Guide for the pull rod of a spring balancer. The rod carries a heavy piston on its inner end, and the piston must never touch the wall. Measure from the outer face of the balancer's nose, inward.

- Rod: 40 mm, ground, stroke 222 mm. At the inner end of its stroke its full 40 mm begins 11.3 mm outside the datum, and the jam nut on its outer end stands 24 mm outside.
- Piston: 268 mm across in a 276 mm bore. Its near face moves between 266 and 489 mm from the datum, and it is 32 mm thick.
- Nose: a 60 mm bore, 30 mm long, open to the spring room behind it.
- To be carried in the part: two dry-running bushes 40 × 44 × 26 with flanges 53 × 2, and a wiper 40 × 55 × 7 at the outer end against dust and spatter.
- The spring force of 23 kN runs through the rod, not through this part. It takes only side load.
- The part must not work loose. 100 a year.

Side play at the piston depends on how far apart the two bushes stand, so the guide is much longer than the nose that holds it: 180 mm, with a bush at each end. The rod has about 0.06 mm of play over 171 mm. At the far side of the piston, 352 mm beyond the guide, that puts it 0.15 mm off centre, against a gap of 4 mm.

It is turned from C45 hollow bar. Both bushes sit in one 44 mm bore that runs through, so they line up. The outer end has a 55 mm recess, 9 mm deep, for the 7 mm wiper and the 2 mm bush flange behind it.

Outside, a 76 mm collar stops against the nose. The next 30 mm are turned 0.08 mm over the 60 mm bore and hold by the press fit. The rest is turned down to 58 mm, so it slips through the bore before the press begins.

The press fit also squeezes the guide. Round the outer bush the 44 mm bore closes by about 0.045 mm, which would leave the rod only 0.015 of its 0.06 mm of play. So the bore is turned to only 43.7 mm at first, which leaves a reamer enough to cut. Once the guide sits in the nose, the bore is reamed to 44 mm H7 in one pass from the outer end, and the chips are washed out. Both bushes are pressed in after that, the inner one from the spring room, and the rod keeps its 0.06 mm.

The model, in CadQuery:

```python
"""Rod guide. Its z runs inward from the collar's outer face, which lies 11 mm outside the nose's face."""

import cadquery as cq

LEAD = 0.5
PIN_PRESS = 0.08

WIPER = (40, 55, 7)
POT_NOSE = -370
POT_FLOOR = -356
BUSH, BUSH_FLANGE = (40, 44, 26), (53, 2)  # ISO 3547, lined with PTFE: it runs dry, and has its bore once it is pressed in
POT_HUB = POT_FLOOR + 16
GUIDE_SEAT, GUIDE_COLLAR, GUIDE_LONG, GUIDE_MOUTH = 60, 11, 180, WIPER[2] + BUSH_FLANGE[1]

collar_r = 76 / 2
seat_r = (GUIDE_SEAT + PIN_PRESS) / 2
body_r = (GUIDE_SEAT - 2) / 2
seat_end = GUIDE_COLLAR + POT_HUB - POT_NOSE
# The bushes' bore is drawn as finished: it is turned to 43.7, and reamed to 44 H7 once the guide is pressed into the nose
mouth_r, bore_r = WIPER[1] / 2, BUSH[1] / 2  # a bush at each end carries the rod and keeps the piston off the wall

# Corners (radius, level), with a lead-in on every outside edge
outline = [
    (collar_r - LEAD, 0),
    (collar_r, LEAD),
    (collar_r, GUIDE_COLLAR - LEAD),
    (collar_r - LEAD, GUIDE_COLLAR),
    (seat_r, GUIDE_COLLAR),
    (seat_r, seat_end - LEAD),
    (seat_r - LEAD, seat_end),
    (body_r, seat_end),
    (body_r, GUIDE_LONG - LEAD),
    (body_r - LEAD, GUIDE_LONG),
]
bore = [
    (bore_r + LEAD, GUIDE_LONG),
    (bore_r, GUIDE_LONG - LEAD),
    (bore_r, GUIDE_MOUTH + LEAD),
    (bore_r + LEAD, GUIDE_MOUTH),
    (mouth_r, GUIDE_MOUTH),
    (mouth_r, LEAD),
    (mouth_r + LEAD, 0),
]

result = cq.Workplane("XZ").polyline(outline + bore).close().revolve(360, (0, 0, 0), (0, 1, 0))
```
